The film tension arm of a wrapping machine swings 30° on an upright 12 mm shaft. One part on that shaft must take the arm's return spring and tell a sensor where the arm stands.

Looking down, with the shaft as centre and angles anticlockwise, the arm turns clockwise from rest. The sensor is inductive and 18 mm across. It sits at −90° with its face 52 mm from the centre, looking at the shaft, and reads steel from 1 to 8 mm away. We want about 5 mm of change over the swing, nearer as the arm moves.

The spring hooks on 40 mm out, at 205° with the arm at rest. Its coils are 18 mm across, of 3 mm wire, and start 11 mm from that point. Its far end is held at the same height, 174 mm out at 261.4°. It pulls with 55 N at rest and 210 N at full swing. The part must not slip on the shaft, or the reading drifts. 200 machines a year.

The sensor needs steel and the spring needs a lever, so one laser-cut plate of S235 does both.

The edge facing the sensor is an arc that moves away from the shaft, from 44 mm at −96° to 51 mm at −54°. At rest the sensor sees it at 45 mm, a gap of 7 mm. After 30° it sees 50 mm, a gap of 2 mm. Both lie inside the sensor's range, but that range is given for a target at least as wide as its face, and our edge is only 10 mm high. At 7 mm the signal may already stand at its top. On the first machine we must read it close to rest, and set the sensor up to 0.5 mm nearer if it no longer changes there.

A tail reaches out to the spring, with a 10 mm hole for its hook. The plate must keep off the spring at full swing. An arc that started at −102°, 43 mm out, would come within 8.3 mm of the spring's axis, and the coils need 9 mm. So the arc starts at −96°, 44 mm out, which clears the coils by 1.9 mm and still reaches 6° past the sensor's middle at rest, as its other end does at full swing. At rest that is only 4.6 mm, where the sensor's face reaches 9 mm, which is one more reason to read it there on the first machine. The first coil starts 11 mm from the hole's centre. With the corner between tail and arc 28.3 mm out at 233°, the tail's edge would reach 14 mm and foul that coil, so the corner lies 28 mm out at 220°. A straight edge to it would leave 1.8 mm of metal beside the hook's hole, too little to laser-cut in 10 mm plate. The edge therefore bends beside the hole: it leaves 4 mm there, and in front of the coil it reaches 9.9 mm at most over the whole swing. At full swing the spring makes up to 210 N × 40 mm = 8.4 N·m on the shaft. Friction alone could creep, so an M5 screw runs through the plate's edge and right through the shaft. It carries 8.4/0.012 = 700 N in shear.

The plate is 10 mm thick to leave metal round that thread. The bore is reamed, and the part is zinc plated.

The part in CadQuery (millimetres):

```python
"""Dancer cam."""

import math
import cadquery as cq

PITCH = {3: 0.5, 4: 0.7, 5: 0.8, 6: 1, 8: 1.25, 10: 1.5, 12: 1.75}  # ISO 261 coarse


def polar(radius, angle):
    return cq.Vector(radius * math.cos(math.radians(angle)), radius * math.sin(math.radians(angle)))


CAM_T = 10
CAM_TAIL = polar(40, 205)


def tapped(y, d, depth):
    """A blind thread down from y along -Y, with the drilled hole and its point beneath."""
    core, drilled = round(d - PITCH[d] + 0.01, 1) / 2, depth + 3 * PITCH[d]
    return (
        cq.Workplane("XY")
        .polyline([
            (0, y),
            (d / 2, y),
            (d / 2, y - depth),
            (core, y - depth),
            (core, y - drilled),
            (0, y - drilled - 0.6 * core),
        ])
        .close()
        .revolve(360, (0, 0), (0, 1))
    )


out = polar(9, 190)
side = out.cross(cq.Vector(0, 0, 1))
cam = (
    cq.Workplane("XY")
    .workplane(offset=-CAM_T / 2)
    .polyline([
        (14, 0),
        (14, 14),
        (-8, 14),
        CAM_TAIL + out + side,
        CAM_TAIL + out - side,
        CAM_TAIL - out * 0.4 - side,
        polar(28, 220),
        polar(44, -96),
    ])  # the tail's edge bends beside the hook's hole, clear of the first coil
    .threePointArc(polar(47, -78), polar(51, -54))  # starts clear of the spring's coils at full swing
    .close()
    .extrude(CAM_T)
    .faces(">Z")
    .workplane(origin=(0, 0, 0))
    .hole(12)
    .pushPoints([CAM_TAIL])
    .hole(10)
    .cut(tapped(14, 5, 27))
)

result = cam
```
